This part carries a dispensing valve beside a robot's turning spindle. Origin: on the spindle's centreline, midway up the mounting pattern; x sideways, y up, mm.

- Behind: a flat blade 30 wide and 12 thick, centred on the spindle's axis, with M4 threads at x ±9, y ±16. Screws come from the front. A window for the valve's hoses, 16 wide, runs through the blade from y 20 to 38.
- In front: the valve's clamp block, 50 high, reaching from about x 18 to 66. Two M4 screws come through it from the front at x 57, y ±15.
- On the other side: a later accessory with two M5 screws at (−26, −4) and (−26, −18), also from the front.
- Block and valve weigh 0.45 kg. Allow 15 g in any direction (estimate), acting at x 41.
- Nothing may reach beyond 80 from the spindle's axis.
- Light weight matters, since it swings at every move.
- 1,000 a year.

All faces to be joined are flat and parallel, so a plain plate does it: 6061-T6 flat bar, milled in two set-ups. Aluminium keeps the swinging mass low.

The outline follows its neighbours. It is 50 mm high like the clamp block and runs to x 66 to back the block to within 1 mm of its edges. On the other side it ends at x −36, 10 mm past the accessory's screws.

The top edge, at y 25, covers the lowest 5 mm of the hose window and leaves 13 mm open. Hoses that come out to the front can rub on this edge, and a sharp one would chafe them as the plate swings, so it is rounded to 1 mm, front and back. The same cutter goes on round the whole outline in each set-up.

Threads set the thickness. At 6 mm, M5 screws get 1.2 diameters of thread and M4 screws 1.5, without nuts behind. Bending alone would allow less: 66 N square to the plate, 26 mm beyond the blade's edge, gives 1,716 / (50 × 6² / 6) = 5.7 MPa.

The four blade holes are 4.5 mm clearance holes. Their screw heads end near x 13, short of the clamp block, so the plate stays screwed on while the valve is changed.

The part in CadQuery (millimetres):

```python
"""Tool plate. z runs forward from the blade's front face, 6 in front of the spindle's centreline."""

import cadquery as cq

CLEARANCE = {3: 3.4, 4: 4.5, 5: 5.5, 8: 9}  # ISO 273, medium


def both_sides(xs, y):
    return [(x, side * y) for x in xs for side in (1, -1)]


TOOL_PLATE_X = (-36, 66)
TOOL_PLATE_HEIGHT = 50
TOOL_PLATE_THICK = 6
TOOL_PLATE_EDGE = 1  # rounding, front and back; hoses rub on the top edge
TOOL_PLATE_HANGER = both_sides((-9, 9), 16)  # M4 clearance
TOOL_PLATE_SPARE = [(-26, v) for v in (-4, -18)]  # M5 tapped
TOOL_PLATE_HOLDER = both_sides((57,), 15)  # M4 tapped

result = (
    cq.Workplane("XY")
    .center(sum(TOOL_PLATE_X) / 2, 0)
    .rect(TOOL_PLATE_X[1] - TOOL_PLATE_X[0], TOOL_PLATE_HEIGHT)
    .extrude(TOOL_PLATE_THICK)
    .edges("|Z")
    .fillet(1.5)
    .faces("|Z")
    .edges()
    .fillet(TOOL_PLATE_EDGE)
    .faces(">Z")
    .workplane(origin=(0, 0, 0))
    .pushPoints(TOOL_PLATE_HANGER)
    .hole(CLEARANCE[4])
    .pushPoints(TOOL_PLATE_SPARE)
    .hole(5)
    .pushPoints(TOOL_PLATE_HOLDER)
    .hole(4)
)
```
